We need a durable thread for the air fitting of an ionizing bar. The part around it is moulded ABS, which would not survive repeated tightening.

Take the block's outer sealing face as datum. The fitting has a male ISO 228 G1/8 thread, 6 mm long, and seals on that plastic face with its own ring. A plastic lip 1.5 mm thick with a 10 mm hole must stay in front of your part, so that the whole part lies inside the seal. Behind it the block is 12 mm deep in all and continues as an 8 mm air bore. The plastic reaches at least 8.7 mm from the thread's axis; leave 2 mm of it all round.

The fitting is tightened to about 1 N m. Air or nitrogen passes at up to 0.5 MPa, clean and dry. Quantity: 3,000 a year.

A metal thread held in plastic must resist turning and pulling. I turn it from free-cutting C360 brass in one chucking and nickel plate it for the clean gas. The ABS is then moulded round it.

The sleeve is 12.5 mm outside and 8.5 mm long, tapped G1/8 right through. Behind the 1.5 mm lip, 4.5 mm of the fitting's thread engages, which is five turns of 0.907 mm.

At 1 N m the screw pulls with roughly 1 / (0.2 × 0.0097) = 515 N. The sleeve's end bears on the back of the lip over 44 mm², so the plastic sees about 12 MPa in compression, not in tension.

A knurl takes the torque. A groove in the middle, 2 mm wide and 11.5 mm in diameter, fills with plastic and locks the sleeve both ways. It still leaves 0.9 mm of brass over the thread.

The model, in FreeCAD:

```python
"""Port insert. Grooved, with a G1/8 thread through; z = 0 at the outer end.

The 12.5 mm outside is drawn smooth but must be knurled.
"""

import FreeCAD as App
import Part
from FreeCAD import Vector

PORT_D = 9.73
INSERT_D, INSERT_LENGTH, INSERT_GROOVE_D, INSERT_GROOVE = 12.5, 8.5, 11.5, 2

bottom = Vector(0, 0, -INSERT_LENGTH)
body = Part.makeCylinder(INSERT_D / 2, INSERT_LENGTH, bottom)

groove_base = Vector(0, 0, -(INSERT_LENGTH + INSERT_GROOVE) / 2)
groove = Part.makeCylinder(INSERT_D / 2 + 1, INSERT_GROOVE, groove_base)
groove = groove.cut(Part.makeCylinder(INSERT_GROOVE_D / 2, INSERT_GROOVE, groove_base))
body = body.cut(groove)

body = body.cut(Part.makeCylinder(PORT_D / 2, INSERT_LENGTH + 2, bottom - Vector(0, 0, 1)))

result = body
Part.show(result)
```
